Third gear of a steering servo: it takes the drive from a small pinion on one side and passes it to the output gear on the other. It turns on a fixed, hardened 3 mm pin. Heights are in mm from the servo's underside.

The driving pinion has 12 teeth of module 0.5, shifted by +0.4, on an axis 14 mm away, and reaches from 46.25 to 50.4. Below 46.25 it widens to a 13 mm hub. The output gear has 41 teeth of module 0.6, shifted by −0.4, on an axis 16.2 mm away on the opposite side, from 39.7 to 46.2. Above it stands its 8.8 mm shaft. All teeth are 20°.

Another gear on the same pin ends at 39.8, and a bush flange above begins at 50.5. In a stall this gear takes in about 1 N·m and passes on 0.93. It is greased once and never again. Yearly need: 10,000.

The centres settle the teeth: 13 of module 0.6 towards the output and 44 of module 0.5 towards the driver. Both sets are pressed as one piece and sintered, then hardened, honed in the bore and soaked in oil. The oil in the pores feeds the pin, so no separate bush is needed.

Both meshes push the gear the same way, with about 240 and 90 N. The bore runs the whole 10.5 mm, which gives 330 / (3 x 10.5) = 10.5 MPa. It is 3.03 mm across.

The pinion is 7 mm long and covers the output's teeth over 6.3 mm. The wheel, 3.5 mm thick, lies above the output gear, clears the driver's hub by 0.65 mm, and passes the output shaft by 0.5 mm.

Tooth roots are rounded to 0.3 module, for strength and for the die. The pinion's tips are cut back a little so that they stay wide enough to press and harden.

The part in CadQuery (millimetres):

```python
"""Gear 3. Pinion and wheel in one, which bears on the centre pin along its whole height.

The origin is on the gear's axis at its underside, which lies 39.9 above the servo's underside.
"""

from math import acos, asin, cos, degrees, pi, radians, sin, sqrt, tan
import cadquery as cq

LEAD_IN = 0.3


class Teeth:
    """Involute teeth; shift, addendum and root radius in modules, backlash in mm off the tooth's thickness."""

    def __init__(self, module, count, shift, root_r, pressure=20, backlash=0.035, addendum=1):
        self.module = module
        self.count = count
        self.shift = shift
        self.root_r = root_r
        self.pressure = pressure
        self.backlash = backlash
        self.addendum = addendum

    @property
    def tip_d(self):
        return self.module * (self.count + 2 * self.addendum + 2 * self.shift)

    @property
    def root_d(self):
        return self.module * (self.count - 2.5 + 2 * self.shift)

    @property
    def base_d(self):
        return self.module * self.count * cos(radians(self.pressure))

    def half_angle(self, d):
        """Half the angle that a tooth spans at diameter d, in degrees."""
        angle, there = radians(self.pressure), acos(min(self.base_d / d, 1))
        thickness = self.module * (pi / 2 + 2 * self.shift * tan(angle)) - self.backlash
        return degrees(thickness / (self.module * self.count) + tan(angle) - angle - tan(there) + there)


def sintered_mesh(module, pinion, wheel, shift=0.4):
    """Teeth that a die forms, to be hardened: round roots, and the pinion's tips cut back to a land of over 0.4 module."""
    form = {"backlash": 0.03, "root_r": 0.3}
    return Teeth(module, pinion, shift, addendum=0.9, **form), Teeth(module, wheel, -shift, **form)


PINION_2, WHEEL_3 = sintered_mesh(0.5, 12, 44)
PINION_3, OUTPUT_WHEEL = sintered_mesh(0.6, 13, 41)
RUN_PLAY = 0.03
CENTRE_PIN_D = 3
PINION_3_FACE, WHEEL_3_FACE = 7, 3.5
PUNCH_LAND = 0.15


def lean(height, angle):
    return height * tan(radians(angle))


def polar(d, angle):
    return d / 2 * cos(radians(angle)), d / 2 * sin(radians(angle))


def section(points):
    """Half section of a round feature from (diameter, z) points, about the upright axis."""
    return cq.Workplane("XZ").polyline([(d / 2, z) for d, z in points]).close()


def toothed(teeth):
    """Outline of a gear with a tooth on +x; its flanks run radially from the base circle to the round roots."""
    root_d, start_d, tip_d, pitch = teeth.root_d, teeth.base_d, teeth.tip_d, 360 / teeth.count
    steps = [start_d + (tip_d - start_d) * share for share in (0, 0.15, 0.4, 0.7, 1)]
    foot, crest = teeth.half_angle(start_d), teeth.half_angle(tip_d)

    # Where the root's rounding meets the flank, and the angle it takes up on the root circle
    root_r = teeth.root_r * teeth.module
    centre_r = root_d / 2 + root_r
    round_d, round_angle = 2 * sqrt(centre_r**2 - root_r**2), degrees(asin(root_r / centre_r))

    outline = cq.Workplane("XY").moveTo(*polar(start_d, -foot))
    for k in range(teeth.count):
        mid, gap_end = k * pitch, (k + 1) * pitch - foot
        outline = (
            outline.spline([polar(d, mid - teeth.half_angle(d)) for d in steps[1:]], includeCurrent=True)
            .threePointArc(polar(tip_d, mid), polar(tip_d, mid + crest))
            .spline([polar(d, mid + teeth.half_angle(d)) for d in reversed(steps[:-1])], includeCurrent=True)
            .lineTo(*polar(round_d, mid + foot))
            .tangentArcPoint(polar(root_d, mid + foot + round_angle), relative=False)
            .threePointArc(polar(root_d, mid + pitch / 2), polar(root_d, gap_end - round_angle))
            .tangentArcPoint(polar(round_d, gap_end), relative=False)
            .lineTo(*polar(start_d, gap_end))
        )
    return outline.close()


def tip_chamfer(teeth, z, way):
    """Half section of what a punch takes off the ends of a pinion's teeth at z; way is 1 if they rise from there."""
    d, depth = teeth.tip_d - 2 * PUNCH_LAND, z + way * lean(LEAD_IN, 30)
    return section([(d - 2 * LEAD_IN, z), (teeth.tip_d + 1, z), (teeth.tip_d + 1, depth), (d, depth)])


def running_bore(d, z0, z1):
    """Half section of a gear's bore, with a lead-in for the pin below."""
    return section([(0, z0), (d + 2 * LEAD_IN, z0), (d, z0 + LEAD_IN), (d, z1), (0, z1)])


pinion = toothed(PINION_3).extrude(PINION_3_FACE).cut(tip_chamfer(PINION_3, 0, 1).revolve())
wheel = toothed(WHEEL_3).extrude(WHEEL_3_FACE).translate((0, 0, PINION_3_FACE))
bore = running_bore(CENTRE_PIN_D + RUN_PLAY, 0, PINION_3_FACE + WHEEL_3_FACE).revolve()

result = pinion.union(wheel).cut(bore)
```
